Each idle rear wheel of a ride-on scrubber runs on a fixed axle that sticks out of a hollow frame post.

Datum: the post's outer face; distances outward.

- Post: steel box section, 50 mm deep along the axle, 4 mm walls, bored to suit.
- Wheel: middle at 50 mm, 80 mm wide.
- Two 6205 bearings (25 mm bore, 15 mm wide) with a 40 mm spacer between their inner rings; the stack begins at 15 mm.
- A 30 mm washer and an M10 screw hold the stack.
- Load: 3.7 kN at the wheel's middle, doubled over sills.
- Wet floor, detergent; no service for the machine's life.
- 600 a year.

The section to watch is the shoulder behind the inner bearing, 35 mm from the load: 3.7 kN × 35 mm = 130 Nm on a 25 mm diameter gives 84 MPa, or 169 MPa over a sill. C45 bears this with room for fatigue only if the shoulder's inside corner is rounded. Left sharp, with only the 0.2 mm of a tool's tip, it would see about three times these figures, and a crack could start there. So the corner has a radius of 0.8 mm, which keeps the peak to about twice these figures and clears the bearing's own 1 mm corner.

Inboard the axle grows to 32 mm. That makes a 3.5 mm shoulder for the bearing and keeps the stress at the post's face to 58 MPa. It passes both walls of the post, which take the moment as a pair of forces; a stub welded to one 4 mm wall would bend it. The end stands 3 mm proud inside for the weld, and since C45 hardens beside a weld, the axle is preheated.

It is turned from bright bar, 137.5 mm long. The bearing seat is 69.5 mm long for a stack of 70 mm, so the washer clamps the inner rings and not the axle.

The model, in FreeCAD:

```python
"""Stub axle. z runs outward from the wheel's middle, so the post's outer face is at z = -50."""

import math
import FreeCAD as App
import Part
from FreeCAD import Vector

PITCH = {3: 0.5, 4: 0.7, 5: 0.8, 6: 1, 8: 1.25, 10: 1.5, 12: 1.75}


def drill(site, d, depth=30, start=1):
    """The cutter for a hole that begins just above the site and goes against z."""
    return Part.makeCylinder(d / 2, depth + start, site - Vector(0, 0, depth))


def tapped(site, d, depth):
    """The cutter for a blind threaded hole, with four pitches of core hole beyond the thread."""
    thread = drill(site, d, depth)
    core = drill(site, d - PITCH[d], depth + 4 * PITCH[d])
    return thread.fuse(core)


STUB_D = 32
JOURNAL_R = 12.5
SHOULDER_Z = -35
TOP_Z = 34.5
# The shoulder's inside corner is rounded against fatigue, by less than the bearing's own 1 mm corner.
CORNER_R = 0.8


def make_stub_axle():
    # Half section in the XZ plane, from the end of the rounded corner round to its start
    points = [
        Vector(JOURNAL_R, 0, SHOULDER_Z + CORNER_R),
        Vector(JOURNAL_R, 0, 33.5),
        Vector(11.5, 0, TOP_Z),
        Vector(0, 0, TOP_Z),
        Vector(0, 0, -103),
        Vector(15, 0, -103),
        Vector(STUB_D / 2, 0, -102),
        Vector(STUB_D / 2, 0, SHOULDER_Z),
        Vector(JOURNAL_R + CORNER_R, 0, SHOULDER_Z),
    ]
    edges = [Part.LineSegment(a, b).toShape() for a, b in zip(points, points[1:])]
    run = CORNER_R * (1 - math.sqrt(0.5))
    middle = Vector(JOURNAL_R + run, 0, SHOULDER_Z + run)
    edges.append(Part.Arc(points[-1], middle, points[0]).toShape())

    axle = Part.Face(Part.Wire(edges)).revolve(Vector(0, 0, 0), Vector(0, 0, 1), 360)
    return axle.cut(tapped(Vector(0, 0, TOP_Z), 10, 22))


result = make_stub_axle()
Part.show(result)
```
